In the side frame of an off-road vehicle, a level roof rail and an upright end post have to be joined by a sloping member. Both neighbours are steel hollow sections, 60 mm wide across the vehicle and 40 mm deep in the plane of the frame. With the bend at the roof rail's centre line as datum, the centre line of the post is met 359 mm further out and 238 mm lower, which makes a slope of 33.5 degrees. A thin aluminium hood lies on top of the member and is fastened to it. During loading a person may put 1 kN on its middle. It stands in rain and spray, and the joints must keep water out of the sections. The year's need is 240.

The same 60 x 40 mm outline as its neighbours lets the walls meet all round, so each joint closes with one weld. S355 hollow section is sawn to length with no other forming.

The wall is 2 mm. With 1 kN in the middle, the member sees at most 1,000 x 430 / 4 = 107 N m if its ends are taken as hinged. On a section modulus of about 4,900 mm³ that is 22 MPa, so a thicker wall would only add mass.

The centre line is 430.5 mm long. Each end is mitred at half the angle between the members: 16.75 degrees at the rail and 28.25 degrees at the post. Three 4.2 mm holes in the top wall take the hood's rivets. They are drilled in the welded frame, through the hood, so they match in spite of weld shrinkage. The rivets are sealed blind rivets, with sealant between hood and steel, so no water enters the section through the holes.

The part in FreeCAD (millimetres):

```python
"""Brow. It is drawn level along y, with the origin in the middle of its centre line and the roof rail's end at -y."""

import math
import FreeCAD as App
import Part
from FreeCAD import Vector


def cos(degrees):
    return math.cos(math.radians(degrees))


def tan(degrees):
    return math.tan(math.radians(degrees))


SKIN = 2
POST_W = 60
POST_T = 40
POST_WALL = 2
ROOF_Y = 1330
KNEE_Y = 1703
SLOPE = 33.5


def rounded_bar(w, h, radius, length):
    bar = Part.makeBox(w, length, h, Vector(-w / 2, -length / 2, -h / 2))
    return bar.makeFillet(radius, [e for e in bar.Edges if abs(e.Length - length) < 1e-6])


def tube(w, h, wall, length, mitres=(0, 0)):
    """Hollow section along y, w wide and h high, about its middle. The mitres shorten its underside."""
    full = length + 2 * h
    section = rounded_bar(w, h, 2 * wall, full).cut(rounded_bar(w - 2 * wall, h - 2 * wall, wall, full))
    front, rear = [h * tan(mitre) for mitre in mitres]
    outline = Part.makePolygon([
        Vector(-w, -length / 2 + front, -h),
        Vector(-w, length / 2 - rear, -h),
        Vector(-w, length / 2 + rear, h),
        Vector(-w, -length / 2 - front, h),
        Vector(-w, -length / 2 + front, -h),
    ])
    return section.common(Part.Face(outline).extrude(Vector(2 * w, 0, 0)))


def holes(spots, d, depth):
    return [Part.makeCylinder(d / 2, depth, spot, Vector(0, 0, -1)) for spot in spots]


MITRES = (SLOPE / 2, (90 - SLOPE) / 2)  # brow

# length of the centre line, which lies half a post's thickness inside the outline
length = (KNEE_Y - ROOF_Y) / cos(SLOPE) - POST_T / 2 * (tan(MITRES[0]) + tan(MITRES[1]))
top_end = -length / 2 - POST_T / 2 * tan(MITRES[0])
brow_rivets = [Vector(0, top_end + down, POST_T / 2 + SKIN) for down in (70, 225, 380)]

part = tube(POST_W, POST_T, POST_WALL, length, MITRES)
part = part.cut(holes(brow_rivets, 4.2, 8))

result = part
Part.show(result)
```
